Two swinging brush frames in a sweeping robot each turn on a pair of pins, 800 pins a year in all, set in the side plates of a welded frame whose width may be off by 3 mm at each side. From the plate's outer face, an M12 weld nut stands 10 mm outward; inward, the inner ring of a spherical bearing, 8 mm bore and 8 mm wide, nominally begins at 7.5 mm. Each pin carries up to 300 N across its axis at the bearing's middle, must be set and locked from outside with ordinary spanners, and works in dust.

A fixed pin would either miss its bearing or jam it, so this one is a screw. It is turned from C45 and zinc plated: an M12 thread for the weld nut, then a 7.97 mm journal that slides into the bearing. The thread's end forms a shoulder, which is screwed up to the inner ring. The journal is 10 mm long, 2 more than the ring, with a chamfer to find the bore.

Outside, the pin stands 26 mm from the plate. The nut takes 10 and a 6 mm jam nut follows, which leaves 3 mm of thread before two flats, 9 mm across and 7 long. The pin can therefore go 3 mm deeper and still be held by a spanner while it is locked.

Bending is highest at the thread's root by the plate, with the pin set 3 mm deeper: 300 × 14.5 / 94 = 46 MPa, low for this steel.

CAD program (FreeCAD, mm):

```python
"""Pivot pin. M12; about the side plate's outer face. Screwed in up to its bearing and locked, it takes up 3 either way of the welded frame's width; the bearing takes up its slant."""

import FreeCAD as App
import Part
from FreeCAD import Vector

PLATE = 4
FRAME_X = 240
TUBE_X = 235
GE8 = (8, 16, 8, 5, 13)  # spherical plain bearing, ISO 12240-1: bore, outside, widths of inner and outer ring, sphere
PIVOT_D = 12
PIVOT_OUT = 26
PIVOT_FLATS = (9, 7)
OUTER_X = FRAME_X + PLATE


def chamfered(profile):
    """A half section as radius and z; a third number chamfers that corner."""
    corners = [Vector(r, 0, z) for r, z, *size in profile]
    points = []
    for k, (r, z, *size) in enumerate(profile):
        beside = [corners[(k + step) % len(corners)] - corners[k] for step in (-1, 1)]
        points += [corners[k] + way * (size[0] / way.Length) for way in beside] if size else [corners[k]]
    return points


def turned(profile):
    """A body of revolution about z."""
    points = chamfered(profile)
    face = Part.Face(Part.makePolygon(points + points[:1]))
    return face.revolve(Vector(0, 0, 0), Vector(0, 0, 1), 360)


BALL_X = TUBE_X - GE8[3] / 2
PIVOT_SHOULDER = BALL_X + GE8[2] / 2 - OUTER_X
PIVOT_PROFILE = [(0, PIVOT_SHOULDER - GE8[2] - 2), (GE8[0] / 2 - 0.015, PIVOT_SHOULDER - GE8[2] - 2, 1), (GE8[0] / 2 - 0.015, PIVOT_SHOULDER), (PIVOT_D / 2, PIVOT_SHOULDER, 1), (PIVOT_D / 2, PIVOT_OUT, 1), (0, PIVOT_OUT)]

across, length = PIVOT_FLATS
pin = turned(PIVOT_PROFILE)
for x in (across / 2, -across / 2 - PIVOT_D):
    pin = pin.cut(Part.makeBox(PIVOT_D, PIVOT_D, length, Vector(x, -PIVOT_D / 2, PIVOT_OUT - length)))

result = pin
Part.show(result)
```
